A torque limiter in a robot's flipper drive is set by compressing a disc spring until a worm wheel slips at 70 N m. We need the piece that compresses the spring and holds it there at 6.7 kN. It runs on a male M30 × 1 thread, 7 mm long, which is interrupted by two flats 27 mm apart. The spring's inner edge, 30.5 mm in diameter, bears on its face 1.8 mm from the thread's start, and 5.2 mm of thread remains beyond. The spring is 60 mm across. The setting is done on the bench with a socket from the free end, in small steps, and may be repeated after wear. It works in grease, and eight are used a year.

This is a ring nut, 42 mm across and 5 mm thick, which fits within the 5.2 mm of thread left beyond the spring. The fine 1 mm pitch gives small steps of spring travel.

The flats take about 29 % of the thread away. With half a turn off for the thread's chamfered end, 4.5 turns with 0.54 mm of flank leave π × 29.5 × 0.54 × 4.5 × 0.71 = 160 mm², so 6.7 kN puts 42 MPa on the flanks. That is low for 42CrMo4, and the nut can be reset many times.

The flat face reaches well past the spring's 30.5 mm edge. Six notches, 5 mm wide and 2 mm deep, take a socket from the end. Their corners are rounded to 1.3 mm for the milling cutter. I turn, bore and thread the nut on a stub of bar, which also holds it for milling the notches, then face the stub away.

The part in build123d (millimetres):

```python
"""Limiter nut."""

from build123d import *

LEAD_IN = 0.4
RING_NUT_H = 5
RING_NUT_NOTCH = (6, 5, 2, 1.3)
LIMITER_BARREL = 30
LIMITER_NUT_D = 42


def turned(*corners, rounds=()):
    """Revolves a half section about z. A corner is (diameter, z), or (diameter, z, chamfer); rounds are (diameter, radius) for the corners on that diameter."""
    points = []
    for k, corner in enumerate(corners):
        here = Vector(corner[0] / 2, corner[1])
        sides = [Vector(c[0] / 2, c[1]) - here for c in (corners[k - 1], corners[(k + 1) % len(corners)])]
        points += [here + side.normalized() * corner[2] for side in sides] if len(corner) > 2 else [here]
    with BuildSketch(Plane.XZ) as half:
        with BuildLine():
            Polyline(*points, close=True)
        make_face()
        for d, radius in rounds:
            fillet([v for v in half.vertices() if abs(v.X - d / 2) < 0.01], radius)
    revolve(half.sketch, Axis.Z)


thread = LIMITER_BARREL
d = LIMITER_NUT_D

count, width, depth, corner = RING_NUT_NOTCH
with BuildPart() as nut:
    turned((thread, 0), (d, 0, LEAD_IN), (d, RING_NUT_H, LEAD_IN), (thread, RING_NUT_H))
    with BuildSketch() as notches:
        with PolarLocations(d / 2, count):
            RectangleRounded(2 * depth, width, corner)
    extrude(notches.sketch, amount=RING_NUT_H, mode=Mode.SUBTRACT)

result = nut.part
```
